Each foot of a walking exoskeleton weighs its wearer. Load cells sit on a flat sole plate, and this part is what touches the floor beneath it. Positions are from the ankle axis (y, forward negative) and the foot's middle line (x).

- Sole plate: 130 mm wide, from y = 82 to −212, with three open slots near y = −130 that must be closed from below.
- Cell screws: heads 9.5 mm wide and 2.8 mm high under the plate at (±20, 55) and (±31, −190). Two smaller heads at (±38, −66).
- Two M3 threads right through the plate at (0, −4) and (0, −72), for a circuit board's screws. These come from above and end inside the plate.
- Heads must not touch the floor.
- Heel strike and push-off should load the cells as directly as possible.
- Up to 1,250 N on one foot, on smooth clinic floors.
- Twenty a year, for left and right feet.

Grip on a smooth floor asks for rubber, and a flat plate asks for no more than flat sheet. Twenty pieces a year don't pay for a mould, so it is laser-cut.

The sheet is 4 mm thick. The screw heads stand 2.8 mm high in 11 mm holes, which leaves 1.2 mm before they reach the floor. The sheet is glued to the plate, and two 6 mm holes on the middle line keep the glue out of the board screws' threads.

The outline is smaller than the plate: 124 mm wide, from y = 73 to −203. The first contact at the heel then lies 18 mm behind the rear cells, and the last at the toe 13 mm ahead of the front ones. Run out to the plate's edge, it would be 27 and 22 mm, and the load would lever harder on the far cells.

The sheet runs unbroken under the three slots and closes them. Outline and holes are symmetrical, so one shape fits both feet.

The part in CadQuery (millimetres):

```python
"""Tread."""

import cadquery as cq

FOOT_HALF = 68
HEEL_R = 58
HEEL_Y = 27
TOE_Y = -215
TOE_R = 50
WAIST_Y = -28
TREAD_T = 4
TREAD_INSET = (6, 12)
CELLS = [(-20, 55), (20, 55), (-31, -190), (31, -190)]
OVERLOAD_POSTS = [(-38, -66), (38, -66)]
SOLE_BOARD_Y = -38
SOLE_BOARD_HOLES = [(0, 34), (0, -34)]

SOLE_BOARD_SCREWS = [(x, y + SOLE_BOARD_Y) for x, y in SOLE_BOARD_HOLES]

side, end = TREAD_INSET
heel, middle, half = HEEL_R - side, HEEL_Y + side - end, FOOT_HALF - side

# Sole outline: round heel, narrowing waist, square toe
piece = (
    cq.Workplane("XY")
    .moveTo(-heel, middle)
    .threePointArc((0, middle + heel), (heel, middle))
    .lineTo(heel, middle - 10)
    .lineTo(half, WAIST_Y + 6)
    .lineTo(half, TOE_Y + end)
    .lineTo(-half, TOE_Y + end)
    .lineTo(-half, WAIST_Y + 6)
    .lineTo(-heel, middle - 10)
    .close()
    .extrude(TREAD_T)
)

# Waist corners, then toe corners
waist = cq.selectors.BoxSelector((-FOOT_HALF, WAIST_Y, -1), (FOOT_HALF, middle - 5, TREAD_T + 1))
piece = piece.edges("|Z").edges(waist).fillet(30)
piece = piece.edges("|Z").edges("<Y").fillet(TOE_R - side)

result = (
    piece
    .faces(">Z").workplane(origin=(0, 0, 0))
    .pushPoints(CELLS + OVERLOAD_POSTS)
    .hole(11)
    .faces(">Z").workplane(origin=(0, 0, 0))
    .pushPoints(SOLE_BOARD_SCREWS)
    .hole(6)
)
```
